- Holds a drone pilot's camera on the tip of a mast and lets it tilt by hand, from level to straight down. It must then stay put in flight.
- Mast: a tongue 22 mm wide, rounded to 7 mm radius about a level M4 tilt bolt. On each side goes a rubber washer, 12 mm across and 2 mm thick, to be squeezed by 0.4 mm.
- Camera: 19 × 19 × 12 mm, 9 g, with a lens 14 mm across and 8 mm long in the middle of one face. It must be exchangeable.
- A 4 mm lead hangs in a loop below the mast's tip and enters the head on the lens's side, between the tilt bolt and the camera.
- A separate lid, 40 × 18 mm, closes the end away from the mast, with two tapping screws 31 mm apart. Its post, 10.5 mm long and tipped with a 3 mm foam pad, keeps the camera on its seat, and its tongue, 14 mm wide, shuts the way by which the lens came in.
- Light rain, vibration, knocks.
- 100 a year.

Friction has to hold the tilt, so the gap between the two ears sets the rubber's squeeze: 22 + 2 × (2 - 0.4) = 25.2 mm. At 40 mm overall width each ear is 7.4 mm thick and stays stiff when the M4 bolt is tightened. The gap runs 8 mm past the bolt's axis, 1 mm clear of the tongue's rounded end.

The camera slides in from the lid's end, into a pocket of 19.4 × 12.4 mm. Its lens can't pass a closed wall, so a slot 14.6 mm wide leads it to its place. Exchanging the camera takes two screws. The 10 mm of material beside the pocket holds their pilot holes.

A 6 mm hole on the lens's side, between the ears and the camera, lets the lead in and meets a passage to the pocket. Sintered PA12 makes this pocketed shape without a mould, which 100 a year wouldn't pay for, and it takes knocks well.

The part in build123d (millimetres):

```python
"""Camera head. Y runs from the tilt axis to the lid; the lens looks along +Z."""

from build123d import *

CLEAR = {3: 3.4, 4: 4.5}
RUBBER_SQUEEZE = 0.4  # of a friction washer
PRINT_PLAY = 0.3
TAPPING_PILOT = 2.3
TILT_R = 7
TILT_TONGUE = 22
TILT_WASHER = (4.3, 12, 2)
TILT_GAP = TILT_TONGUE + 2 * (TILT_WASHER[2] - RUBBER_SQUEEZE)
HEAD_W = 40
HEAD_T = 18
HEAD_L = 64
HEAD_SCREW = 15.5
CAMERA, CAMERA_AT, LENS, CAMERA_WAY = (19, 19, 12), 42, (14, 8), 6  # a micro camera with its M12 lens
X, Y, Z = Vector(1, 0, 0), Vector(0, 1, 0), Vector(0, 0, 1)


def drill(at, way, d, depth):
    """A plain hole in the piece being built."""
    add(Solid.make_cylinder(d / 2, depth, Plane(at, z_dir=way)), mode=Mode.SUBTRACT)


root = TILT_R + 1
with BuildPart() as head:
    with BuildSketch(Plane.YZ):
        Circle(TILT_R)
        Polygon((0, -TILT_R), (root, -TILT_R), (HEAD_L, -TILT_R), (HEAD_L, HEAD_T - TILT_R), (2 * root, HEAD_T - TILT_R), (root, TILT_R), (0, TILT_R), align=None)
    extrude(amount=HEAD_W / 2, both=True)
    Box(TILT_GAP, 2 * root, 2 * HEAD_T, mode=Mode.SUBTRACT)
    with Locations((0, CAMERA_AT - CAMERA[1] / 2, HEAD_T / 2 - TILT_R)):
        Box(CAMERA[0] + 0.4, HEAD_L, CAMERA[2] + 0.4, align=(Align.CENTER, Align.MIN, Align.CENTER), mode=Mode.SUBTRACT)
    with BuildSketch():  # the lens slides in along this slot
        with Locations((0, HEAD_L)):
            SlotCenterToCenter(2 * (HEAD_L - CAMERA_AT), LENS[0] + 2 * PRINT_PLAY, rotation=90)
    extrude(amount=HEAD_T, mode=Mode.SUBTRACT)
    drill((0, 3 * root, 0), Z, CAMERA_WAY, HEAD_T)
    drill((0, 3 * root - CAMERA_WAY / 2, HEAD_T / 2 - TILT_R), Y, CAMERA_WAY + 4, CAMERA[1])
    drill((-HEAD_W / 2, 0, 0), X, CLEAR[4], HEAD_W)
    for side in (-1, 1):
        drill((side * HEAD_SCREW, HEAD_L, HEAD_T / 2 - TILT_R), -Y, TAPPING_PILOT, 9)

result = head.part
```
